A 2278 × 1134 mm glass solar panel is bolted to two cross beams. This member frames one long edge and carries it to the bolts. Distances are from its outer side, front and mid-length.
- Glass laminate: 5 mm thick, edge 3 mm in, middle 6.5 mm back, bedded in silicone 0.5 mm thick per face.
- End members 10.5 mm wide, mitred at 45°, on toothed keys pressed inside: legs 31 × 7.4 × 15.6 mm (6.4 mm thick between teeth), 1.8 mm in, centred 19.3 mm back.
- Beams 30 mm back; M8 bolts at ±520 or ±650 mm, M6 at ±200 mm, 20 mm in; M4 earth lugs. The loads below are for bolts at ±650 mm.
- Snow: 3.06 N/mm if even; glass bowing onto the beams leaves an estimated 200 Nm at ±650 mm.
- Wind from behind: 1.36 N/mm.
- −40 to 85 °C, rain, 30 years.
- 2,000,000 a year, low cost.

Bending at the outer bolts governs. Even snow would give 3.06 × 489²/2 = 366 Nm, or 320 MPa on about 1140 mm³ at the slot, above the alloy's yield of about 240 MPa. I count on the beams' relief instead of adding metal to every rail: 200 Nm gives 175 MPa, still to be tested. This holds for the ±650 mm slots only. With bolts at ±520 mm, even snow would give 3.06 × 619²/2 = 586 Nm, and wind, which the beams don't relieve, 1.36 × 619²/2 = 261 Nm, or 229 MPa. The inner slots need lower load ratings of their own.

Groove, hollow chamber and flange share one section, so I extrude it in 6061-T6 and anodise it. The 6 mm groove takes the glass and two 0.5 mm silicone layers. It laps the glass by 7.5 mm and leaves 1.2 mm at its edge, of which frost takes 567 × 14×10⁻⁶ × 65 = 0.5 mm.

Two ribs narrow the chamber to 15.8 mm, which holds the keys level within 0.2 mm. At each end the 1.4 mm inner wall is punched in 0.9 mm behind a key's tooth, to hold the mitre shut. The flange reaches 30 mm in, to surround the bolt slots. Slots, earth holes and drains are all cut from the rear.

The model, in FreeCAD:

```python
"""Long rail."""

import math

import FreeCAD as App
import Part
from FreeCAD import Vector

LENGTH = 2278
DEPTH = 30
LIP_W, CHAMBER_W, FLANGE_W = 10.5, 10.5, 30
WALL, INNER_WALL, LIP_T, LEDGE_T, FLANGE_T, GROOVE, RAIL_R = 1.8, 1.4, 3.5, 1.6, 2.5, 6, 0.4
LIP_BEVEL, GUIDE_R, GUIDE_H = (1.5, 0.8), 0.8, 0.3  # two ribs in the chamber hold the keys level
CHAMBER_Z, FLANGE_Z, KEY_ROOM = LIP_T + GROOVE + LEDGE_T, DEPTH - FLANGE_T, CHAMBER_W - WALL - INNER_WALL
KEY_Z = (CHAMBER_Z + FLANGE_Z) / 2
NOTCH, NOTCH_DEEP, NOTCH_R = 37, FLANGE_T + 0.7, 3  # the flange is cut back at both ends
HOLE_Y = 20
SLOTS = [(400, 10, 7), (1040, 14, 9), (1300, 14, 9)]  # centres, length, width: M6 and M8 mounting bolts
EARTH_X, EARTH_D = (1020, 1040), 4.2  # M4 earth lug
DRAIN_IN, DRAIN_Y, DRAIN_L, DRAIN_W = 64, WALL + KEY_ROOM / 2, 8, 4
KEY_LEG = 31
KEY_BACK = 6.4
TOOTH_PITCH = 5.5
STAKE_AT, STAKE_L, STAKE_W = KEY_LEG - 2 * TOOTH_PITCH, 4.7, 8  # behind the second tooth, onto the third


def polygon(points, radii, z=0):
    """Flat face through the points, each corner rounded to its radius (0 keeps it sharp)."""
    points = [Vector(x, y, z) for x, y in points]
    corners = []
    for i, (p, r) in enumerate(zip(points, radii)):
        if r == 0:
            corners.append((p, None, p))
            continue
        a = (points[i - 1] - p).normalize()
        b = (points[(i + 1) % len(points)] - p).normalize()
        half = a.getAngle(b) / 2
        setback = r / math.tan(half)
        middle = p + (a + b).normalize() * (r / math.sin(half) - r)
        corners.append((p + a * setback, middle, p + b * setback))
    edges = []
    for i, (start, middle, end) in enumerate(corners):
        edges.append(Part.LineSegment(corners[i - 1][2], start).toShape())
        if middle is not None:
            edges.append(Part.Arc(start, middle, end).toShape())
    return Part.Face(Part.Wire(edges))


def slot(x, y, long, wide):
    """Cutter for a slot along X, down through the top."""
    r, h, z = wide / 2, (long - wide) / 2, DEPTH - NOTCH_DEEP
    a, b = Vector(x - h, y - r, z), Vector(x + h, y - r, z)
    c, d = Vector(x + h, y + r, z), Vector(x - h, y + r, z)
    wire = Part.Wire([
        Part.LineSegment(a, b).toShape(),
        Part.Arc(b, Vector(x + h + r, y, z), c).toShape(),
        Part.LineSegment(c, d).toShape(),
        Part.Arc(d, Vector(x - h - r, y, z), a).toShape(),
    ])
    return Part.Face(wire).extrude(Vector(0, 0, NOTCH_DEEP))


def both_ends(shape):
    return [shape, shape.mirror(Vector(0, 0, 0), Vector(1, 0, 0))]


def rail_section():
    """Glass groove under one chamber, with the rear flange."""
    points = [(0, 0), (LIP_W - LIP_BEVEL[0], 0), (LIP_W, LIP_BEVEL[1]), (LIP_W, LIP_T), (WALL, LIP_T), (WALL, LIP_T + GROOVE),
              (CHAMBER_W, LIP_T + GROOVE), (CHAMBER_W, FLANGE_Z), (FLANGE_W, FLANGE_Z), (FLANGE_W, DEPTH), (0, DEPTH)]
    outer = polygon(points, [RAIL_R] * len(points))
    chamber = polygon([(WALL, CHAMBER_Z), (WALL + KEY_ROOM, CHAMBER_Z), (WALL + KEY_ROOM, FLANGE_Z), (WALL, FLANGE_Z)],
                      [RAIL_R] * 4)
    for y in (CHAMBER_Z - GUIDE_R + GUIDE_H, FLANGE_Z + GUIDE_R - GUIDE_H):
        guide = Part.Circle(Vector(WALL + KEY_ROOM / 2, y, 0), Vector(0, 0, 1), GUIDE_R)
        chamber = chamber.cut(Part.Face(Part.Wire(guide.toShape())))
    return outer.cut(chamber).Faces[0]


def mitred(section, length):
    spare = 1
    bar = section.extrude(Vector(0, 0, length + 2 * spare))
    # section X, Y to rail Y, Z
    bar.Placement = App.Placement(Vector(-length / 2 - spare, 0, 0), App.Rotation(Vector(1, 1, 1), 120))
    front, rear = -spare, FLANGE_W + spare
    mitre = polygon([(front - length / 2, front), (length / 2 - front, front),
                     (length / 2 - rear, rear), (rear - length / 2, rear)], [0] * 4, -spare)
    return bar.common(mitre.extrude(Vector(0, 0, DEPTH + 2 * spare)))


part = mitred(rail_section(), LENGTH)

cutters = both_ends(slot(LENGTH / 2 - DRAIN_IN, DRAIN_Y, DRAIN_L, DRAIN_W))
for centres, long, wide in SLOTS:
    cutters += both_ends(slot(centres / 2, HOLE_Y, long, wide))
for x in EARTH_X:
    cutters += both_ends(Part.makeCylinder(EARTH_D / 2, NOTCH_DEEP, Vector(x, HOLE_Y, DEPTH - NOTCH_DEEP)))

x = LENGTH / 2 - NOTCH
notch = polygon([(x, CHAMBER_W), (LENGTH / 2, CHAMBER_W), (x - FLANGE_W, CHAMBER_W + 2 * FLANGE_W),
                 (x - FLANGE_W, CHAMBER_W + FLANGE_W)], [NOTCH_R, 0, 0, 0], DEPTH - NOTCH_DEEP)
cutters += both_ends(notch.extrude(Vector(0, 0, NOTCH_DEEP)))
part = part.cut(cutters).removeSplitter()

# a punch shears the inner wall in behind a tooth of each key, and wedges the key
x = LENGTH / 2 - WALL - STAKE_AT
stakes = []
for y in (CHAMBER_W - INNER_WALL, CHAMBER_W):
    stake = polygon([(x, y), (x, y - KEY_ROOM + KEY_BACK), (x + STAKE_L, y)], [0] * 3, KEY_Z - STAKE_W / 2)
    stakes.append(both_ends(stake.extrude(Vector(0, 0, STAKE_W))))
part = part.fuse(stakes[0]).removeSplitter()
part = part.cut(stakes[1]).removeSplitter()

result = part
Part.show(result)
```
